- Passes the pull of a roller chain to a hollow aluminium axle that drives a robot's track.
- Chain: ISO 606 06B-1, pitch 9.525 mm, rollers 6.35 mm. The driving sprocket has 11 teeth, and the ratio must be 2:1.
- Datum: the chain's middle plane; positions run outward along the axle.
- Axle: 40 mm outside, 33 mm inside. Four slots, 8 mm wide, pass through its wall from its inner end to +11.3.
- At +11 the inner ring of a 40 × 62 mm ball bearing begins; only the ring up to 51 mm diameter turns with the axle. At -2.65 a retaining ring stands on the axle.
- Peak torque 55 N·m, in both directions.
- Inside a sealed hull, greased.
- 120 a year.

Twice 11 teeth gives 22, on a pitch radius of 33.5 mm. The chain then pulls 55 / 0.0335 = 1.64 kN. Teeth 5.3 mm wide, bevelled at the rim, enter between the chain's plates. The blank is turned from 42CrMo4, the teeth are milled and the part is hardened against wear.

A standard key for a 40 mm shaft needs a seat 5 mm deep, and the axle's wall is only 3.5 mm thick, so the torque goes through its slots. Four dogs, 7.9 mm wide, stand inward from the 40.1 mm bore. Each carries 55 / (4 × 0.0183) = about 750 N. Over a length of 13.65 mm, that presses on the aluminium with about 16 MPa.

A 48 mm hub gives the dogs this length. It ends at the bearing and touches only the ring that turns. The retaining ring holds the other face.

The part in build123d (millimetres):

```python
"""Axle sprocket. z runs outward along the axle; the brief's datum, the chain's middle plane, lies at z = 98."""

import math
from build123d import *

SPIGOT_Y = 109
AXLE_BEARING = (40, 62, 12)
AXLE_BORE = 33
DOGS = 4
DOG_W = 8
DOG_PLAY = 0.1
CHAIN_Y, PITCH, CHAIN_ROLLER, SPROCKET_T = 98, 9.525, 6.35, 5.3  # ISO 606, 06B-1
AXLE_SPROCKET = 22
AXLE_SPROCKET_D = 69.5
SPROCKET_PLAY = 0.04
CUT = Mode.SUBTRACT


def half_section(*corners):
    """The section to revolve about z, from corners (r, z) or (r, z, chamfer)."""
    points = []
    for k, corner in enumerate(corners):
        here = Vector(corner[:2])
        beside = [Vector(corners[j % len(corners)][:2]) for j in (k - 1, k + 1)]
        points += [here + (p - here).normalized() * corner[2] for p in beside] if len(corner) > 2 else [here]
    with BuildSketch(Plane.XZ) as section:
        Polygon(*points, align=None)
    return section.sketch


def sprocket_r(teeth):
    return PITCH / 2 / math.sin(math.pi / teeth)


def sprocket(teeth, outside, bore, hub_d, hub):
    """Teeth to ISO 606 for a 06B-1 chain, bevelled to lead it in; the hub ends at that height."""
    r, bore, way = outside / 2, (bore + SPROCKET_PLAY) / 2, 1 if hub > CHAIN_Y else -1
    near, far = CHAIN_Y + way * SPROCKET_T / 2, CHAIN_Y - way * SPROCKET_T / 2
    with BuildPart() as wheel:
        revolve(half_section((bore, far, 0.5), (r - 3, far), (r, far + way * 0.8), (r, near - way * 0.8), (r - 3, near), (hub_d / 2, near), (hub_d / 2, hub, 0.5), (bore, hub, 0.5)), Axis.Z)
        with BuildSketch(Plane.XY.offset(CHAIN_Y)), PolarLocations(sprocket_r(teeth), teeth):
            Circle(CHAIN_ROLLER / 2 + 0.1)
            Polygon((-1.3, -2.95), (3, -5), (3, 5), (-1.3, 2.95), align=None)
        extrude(amount=SPROCKET_T / 2, both=True, mode=CUT)
    return wheel.part


def dog_bore():
    """The axle sprocket's bore, with its dogs standing into it."""
    with BuildSketch() as bore:
        Circle((AXLE_BEARING[0] + DOG_PLAY) / 2)
        with PolarLocations(AXLE_BORE / 2, DOGS):
            Rectangle(AXLE_BORE / 2, DOG_W - DOG_PLAY, mode=CUT)
        Circle((AXLE_BORE + SPROCKET_PLAY) / 2)
    return bore.sketch


with BuildPart() as wheel:
    add(sprocket(AXLE_SPROCKET, AXLE_SPROCKET_D, AXLE_BORE, 48, SPIGOT_Y))
    extrude(dog_bore(), SPIGOT_Y, mode=CUT)

result = wheel.part
```
